Inside each large joint of a robot arm, a tube carries the wires along the axis and brings the output's rotation back to an encoder at the far end. Design that tube; we need 150 a year.

Heights are from its lower end. From 0 to 6 mm it sits in a Ø20 bore in the aluminium output flange, against a step. From 111.5 to 115.5 a ball bearing with a 20 mm bore steadies it. From 119.7 to 126.7 it carries the encoder ring, also with a 20 mm bore, held by an M3 set screw.

Between flange and bearing, the motor's shaft spins round it at up to 3,025 rpm with a bore of Ø21. A loose wire bundle of Ø6.2 passes through and twists by 175° each way, so give it generous room. Bushes at the mouths will be made to suit. The bearing's outer ring turns with the motor's shaft, so the tube carries that bearing's slight drag; the encoder is magnetic and adds none.

Three neighbours want 20 mm, so the tube has one outside diameter over its whole length of 126.7 mm. I grind it to 19.98, which slides into the bearing and the encoder ring and leaves a thin film for adhesive in the flange.

The motor's shaft leaves (21 − 19.98) / 2 = 0.51 mm all round, so the tube must be straight and held at both ends. The bond holds one end and the bearing the other.

With hardly any torque to carry, the wall can be thin. A bore of 17 mm leaves about 1.5 mm of steel, enough for the set screw to bear on, and gives the wires nearly three times their bundle's diameter.

I saw it from precision tube and grind only the outside. Stainless 304 needs no coating, which would upset the ground fits.

The model, in CadQuery:

```python
"""Large hollow shaft. z = 0 is the joint's own origin; the tube's lower end lies at z = -72.3."""

import cadquery as cq

BOARD_T = 1.6
SEAT_FIT = 0.02
ENCODER_GAP, ENCODER_T, ENCODER_HUB = 1.3, 2, (4, 5)  # from the board to each ring (0.4 over its reader), its thickness, wall and height of the output ring's hub
CUP_MOUTH = 4
GENERATOR_INSET = 0.2


class LARGE:
    out_z = -63
    ring_t = 26
    tube = (20, 1.5)
    floor = 22.5
    standoffs = (22, 20, 15)
    nose_seal = (30, 4)
    clip = (22.9, 1.2)
    tube_lap = 6


def ring(outer, inner, z0, z1):
    return cq.Workplane("XY", origin=(0, 0, z0)).circle(outer / 2).circle(inner / 2).extrude(z1 - z0)


def board_z(j):
    return j.floor + j.standoffs[0]


def nose_seal_z(j):
    """The open side of the seal that keeps the grease out of the rotor shaft's bore. It is sunk in the output flange, under the generator's circlip."""
    return generator_span(j)[0] - 2.5 * j.clip[1] - 0.5


def hollow_shaft_span(j):
    return nose_seal_z(j) - j.nose_seal[1] - j.tube_lap, board_z(j) + BOARD_T + ENCODER_GAP + ENCODER_T + ENCODER_HUB[1]


def generator_span(j):
    """It lies in the flexspline's open end, under the teeth."""
    low = j.out_z + CUP_MOUTH + GENERATOR_INSET
    return low, low + j.ring_t / 2


j = LARGE

result = ring(j.tube[0] - SEAT_FIT, j.tube[0] - 2 * j.tube[1], *hollow_shaft_span(j))
```
